A robot's drive wheel needs a shaft that joins it to its gearbox and runs in two bearings. Distances run outward from the arm that carries the hub.

- Gearbox shaft: external spline ISO 14, 6 × 21 × 25, thinned for play to 20.6 mm at the root, 24.6 mm at the tip and 4.8 mm across the teeth, ending at 24 mm; peak torque 190 N m. It must stay free of wheel loads.
- Bearings: two 32008, bore 40 mm. The outer one's inner ring backs onto the shaft at 86 mm; an M40 × 1.5 lock nut clamps both from the inner end, at 2 to 24 mm, with a 24 mm spacer between the inner rings.
- Seal: 50 mm lip at 88 to 96 mm. The fixed housing ends at 97 mm.
- Wheel: seats at 111 mm, with a 127 mm recess inward of that face, 44 mm centre bore, eight M8 countersunk screws on 110 mm.
- Four gearbox screws on a 100 mm circle, heads 13 mm across, must be fitted past this part.
- Tyre's middle at 96 mm: 7.5 kN down, 2 kN sideways at a radius of 85 mm.
- 200 a year.

The shaft is hollow, so the gearbox's spline can reach inside and float there. It passes torque only. About 30 mm of spline engages: 190 N m at a radius of 11.5 mm on six teeth 1.8 mm high gives 51 MPa.

42CrMo4 suits the spline and the bending. At the middle of the outer bearing the moment is 7,500 × 20 + 2,000 × 85 = 320 N m, or about 75 MPa in a 40/30 mm section.

It is turned in two chuckings and the spline is broached. The bearing seats and the 50 mm seal land are ground. A 48 mm shoulder at 86 mm backs the outer bearing, and the inner end has the nut's thread.

The flange is 126 mm across and 12 mm thick, with eight M8 threads and a 43.96 mm pilot for the wheel. Four 15 mm holes let the gearbox screws through, heads included.

The model, in CadQuery:

```python
"""Hub shaft."""

import math
import cadquery as cq

WHEEL_FACE = 327
WHEEL_PCD = 110
WHEEL_SCREWS = 8
ARM_X = 186
ARM_T = 20
HUB_PCD = 100
HUB_X = ARM_X + ARM_T
WHEEL_OUT = WHEEL_FACE - HUB_X  # the hub's z runs outward from the arm's outer face
HUB_FACE = WHEEL_OUT - 10
CONE_SEAT = 40.02
SEAL_LAND = 50
SPLINE_ROOT, SPLINE_TIP, SPLINE_W, SPLINES, SPLINE_Z = 21, 25, 5, 6, (-8, 28)  # ISO 14, 6 x 21 x 25; the gearbox's shaft floats in it
HUB_SHAFT = [(34, -8), (36, -7), (36, 1), (38, 1), (40, 2), (40, 25), (37.6, 25), (37.6, 28), (CONE_SEAT, 28), (CONE_SEAT, 86), (48, 86), (SEAL_LAND, 87.5), (SEAL_LAND, 99),
             (125, 99), (126, 99.5), (126, HUB_FACE - 0.5), (125, HUB_FACE), (43.96, HUB_FACE), (43.96, WHEEL_OUT - 2), (42, WHEEL_OUT - 1),
             (31, WHEEL_OUT - 1), (30, WHEEL_OUT - 1.5), (30, 28), (SPLINE_ROOT, 28), (SPLINE_ROOT, -7), (SPLINE_ROOT + 2, -8)]  # 32008 seats, the nut's thread, seal land


def ring(d, count, start=0):
    return [(d / 2 * math.cos(a), d / 2 * math.sin(a)) for a in (math.radians(start + 360 * k / count) for k in range(count))]


shaft = (
    cq.Workplane("XZ")
    .polyline([(d / 2, z) for d, z in HUB_SHAFT])
    .close()
    .revolve(360, (0, 0, 0), (0, 1, 0))
)

flange = cq.Workplane("XY", origin=(0, 0, HUB_FACE))
shaft = shaft.cut(flange.pushPoints(ring(WHEEL_PCD, WHEEL_SCREWS, 22.5)).circle(8 / 2).extrude(-12))
shaft = shaft.cut(flange.pushPoints(ring(HUB_PCD, 4, 45)).circle(15 / 2).extrude(-12))  # the key reaches the gearbox screws through these

for k in range(SPLINES // 2):
    shaft = shaft.cut(
        cq.Workplane("XY", origin=(0, 0, SPLINE_Z[0]))
        .transformed(rotate=(0, 0, 360 * k / SPLINES))
        .rect(SPLINE_TIP, SPLINE_W)
        .extrude(SPLINE_Z[1] - SPLINE_Z[0])
    )

result = shaft
```
